Each front wheel of a delivery robot hangs on a pack of five spring leaves, clamped at one end. This is the top leaf, the one right under the clamp plate.

Datum: the centre of the clamp, on top of the fourth leaf. As it lies under the empty robot, that leaf is 36 mm wide and flat for 24 mm either side of the centre. Towards the wheel it then bends down by 29.1 degrees, with a radius of 20.8 mm on its upper face, and runs straight for 45 mm. Two M5 screws pass through the pack, 18 mm apart across its width. The clamp plate covers 12 mm either side of the centre.

At full bump the wheel loads the lowest leaf with about 330 N, square to the leg and 141 mm from the clamp plate's edge. The load cycles all day in wet and road salt. We need 300 a year.

Bending is greatest at the clamp plate's edge, so this leaf only has to add thickness there. It is the shortest in the pack: a 40 mm leg, which ends 5 mm before the leaf below. The other end stops with the flat, 24 mm behind the screws, as nothing loads it.

At 36 x 1.2 mm, and with five leaves sharing equally, the stress at the clamp is 6 × 330 × 141 / (5 × 36 × 1.2²) = 1,080 MPa. That calls for spring steel, hardened and tempered to 46 HRC after forming. The blank is laser cut with two 5.5 mm holes and rolled a little further than it sits, so that under load it lies on the leaf below with its 20.8 mm radius. Cracks start at cut edges, so the long edges are broken by 0.3 mm and polished before the coat.

That alone doesn't give endless life. A full bump takes the stress from near nothing to 1,080 MPa, which is 540 MPa either side of a mean of 540 MPa. Steel of 46 HRC has a tensile strength of about 1,480 MPa and, polished and dry, an endurance limit of about 700 MPa at best. By Goodman's rule 540 / 700 + 540 / 1,480 = 1.14, where endless life needs less than 1, and salt makes it worse. So both faces must be shot-peened after tempering and before the coat, and the pack must be cycled to full bump in salt spray to set the interval at which it is changed.

CAD program (build123d, mm):

```python
"""Front fifth leaf, drawn in its place in the pack: z = 0 is the underside of the lowest leaf, so the brief's datum lies at z = 4.8. The wheel is towards +x."""

import math
from build123d import *

WHEEL_R = 100
ARM_L = 140
ARM_DIP = 24
SADDLE_TOP = 25
LEAF_W, LEAF_T, LEAF_FLAT, LEAF_R, LEAF_PITCH, LEAF_EDGE = 36, 1.2, 24, 16, 18, 0.3
LEAF_LEGS = (136, 115, 85, 45, 40)
BOSS_R = 23
CLEAR = {3: 3.4, 4: 4.5, 5: 5.5, 6: 6.6, 8: 9}
Y = Vector(0, 1, 0)
Z = Vector(0, 0, 1)
SIDES = (1, -1)
CUT = Mode.SUBTRACT


def sin(a):
    return math.sin(math.radians(a))


def cos(a):
    return math.cos(math.radians(a))


def tan(a):
    return math.tan(math.radians(a))


def at(point, way=Z, side=None):
    """A place whose z runs along way and whose x runs along side."""
    return Location(Plane(Vector(point), x_dir=side, z_dir=way))


PIVOT_Z, ARM_REACH = WHEEL_R + ARM_L * sin(ARM_DIP), ARM_L * cos(ARM_DIP)
LEAF_SPAN = (ARM_REACH - LEAF_FLAT, PIVOT_Z + SADDLE_TOP - LEAF_R - WHEEL_R)
LEAF_SLOPE = math.degrees(math.atan2(LEAF_SPAN[1], LEAF_SPAN[0]) - math.asin((BOSS_R - LEAF_R) / math.hypot(*LEAF_SPAN)))


def outline(points):
    """A polygon; a third number rounds that corner."""
    with BuildSketch(mode=Mode.PRIVATE) as sketch:
        flat = [p[:2] for p in points]
        turning = sum(a[0] * b[1] - a[1] * b[0] for a, b in zip(flat, flat[1:] + flat[:1]))
        Polygon(*(flat if turning > 0 else flat[::-1]), align=None)
        for x, y, r in (p for p in points if len(p) > 2):
            fillet(sketch.vertices().sort_by_distance((x, y, 0))[0], r)
    return sketch.sketch


def both_sides(half):
    return half + [(-p[0], *p[1:]) for p in reversed(half)]


def along_y(sketch, y0, y1, mode=Mode.ADD):
    """Extrudes a sketch in (x, z)."""
    extrude(Plane.XZ.offset(-y0) * sketch, y1 - y0, dir=Y, mode=mode)


def rods(points, way, d, length, mode=Mode.ADD):
    with Locations(*[at(p, way) for p in points]):
        Cylinder(d / 2, length, align=(Align.CENTER, Align.CENTER, Align.MIN), mode=mode)


def holes(points, way, d, depth):
    rods(points, way, d, depth, CUT)


def on_leaf(leg, rise):
    r = LEAF_R + rise
    return LEAF_FLAT + r * sin(LEAF_SLOPE) + leg * cos(LEAF_SLOPE), r * cos(LEAF_SLOPE) - LEAF_R - leg * sin(LEAF_SLOPE)


def leaf_blank(layer, legs):
    """A leaf as it lies under the empty robot: two legs on a bogie, one at the front"""
    low, top = layer * LEAF_T, (layer + 1) * LEAF_T
    under, over = ([(LEAF_FLAT + (LEAF_R + rise) * tan(LEAF_SLOPE / 2), rise, LEAF_R + rise), on_leaf(LEAF_LEGS[layer], rise)] for rise in (low, top))
    half = under + over[::-1]
    with BuildPart() as part:
        along_y(outline(both_sides(half) if legs == 2 else half + [(-LEAF_FLAT, top), (-LEAF_FLAT, low)]), -LEAF_W / 2, LEAF_W / 2)
        holes([(0, s * LEAF_PITCH / 2, low) for s in SIDES], Z, CLEAR[5], LEAF_T)
    return part.part


def make_leaf(layer, legs):
    with BuildPart() as part:
        add(leaf_blank(layer, legs))
        flanks = part.faces().sort_by(Axis.Y)
        chamfer(flanks[0].edges() + flanks[-1].edges(), LEAF_EDGE)
    return part.part


front_leaves, bogie_leaves = ([make_leaf(layer, legs) for layer in range(len(LEAF_LEGS))] for legs in (1, 2))

result = front_leaves[4]
```
